- Four of these carry a brake's steel plate above a belt pulley at the head of a lift; 200 a year.
- Datum: the top of the head plate below, which has M8 threads 80 mm and 85 mm from the screw's axis in the two directions.
- The brake plate is 9.8 mm thick, with 9 mm holes over those threads. Its upper face must stand 50.8 mm up, square to the axis.
- An M8 screw clamps plate and pillar with about 17 kN.
- The running belt passes 19 mm from the nearest pillars' centres.
- Brake torque: 32 N·m over all four.
- Under a cover, dry, some belt dust.

Subtracting the plate from the given height leaves 41 mm, so that is the length. All four must match, or the brake plate tilts and drags. I therefore face both ends on the lathe.

The brake itself asks little. The pillars stand 117 mm from the axis, so 32 N·m puts only 69 N on each, and the clamped faces hold that by friction. The screw's clamping force is the real load. A 16 mm bar with a 9 mm hole and 0.5 mm outer chamfers keeps 113 mm² of end face, and 17 kN over that is 150 MPa.

The 8 mm radius leaves at least 11 mm to the belt. Free-cutting steel suits a piece that is only faced, chamfered and drilled, and zinc plating keeps it from rusting.

The model, in OpenSCAD:

```openscad
// Brake pillar.

$fn = 96;

CLEAR_8 = 9;
BRAKE_PILLAR_D = 16;
BRAKE_PILLAR_L = 41;
CHAMFER = 0.5;
eps = 0.01;

module chamfered_cylinder(d, h, c) {
    rotate_extrude()
        polygon([
            [0, 0],
            [d / 2 - c, 0],
            [d / 2, c],
            [d / 2, h - c],
            [d / 2 - c, h],
            [0, h]
        ]);
}

difference() {
    chamfered_cylinder(BRAKE_PILLAR_D, BRAKE_PILLAR_L, CHAMFER);
    translate([0, 0, -eps])
        cylinder(d = CLEAR_8, h = BRAKE_PILLAR_L + 2 * eps);
}
```
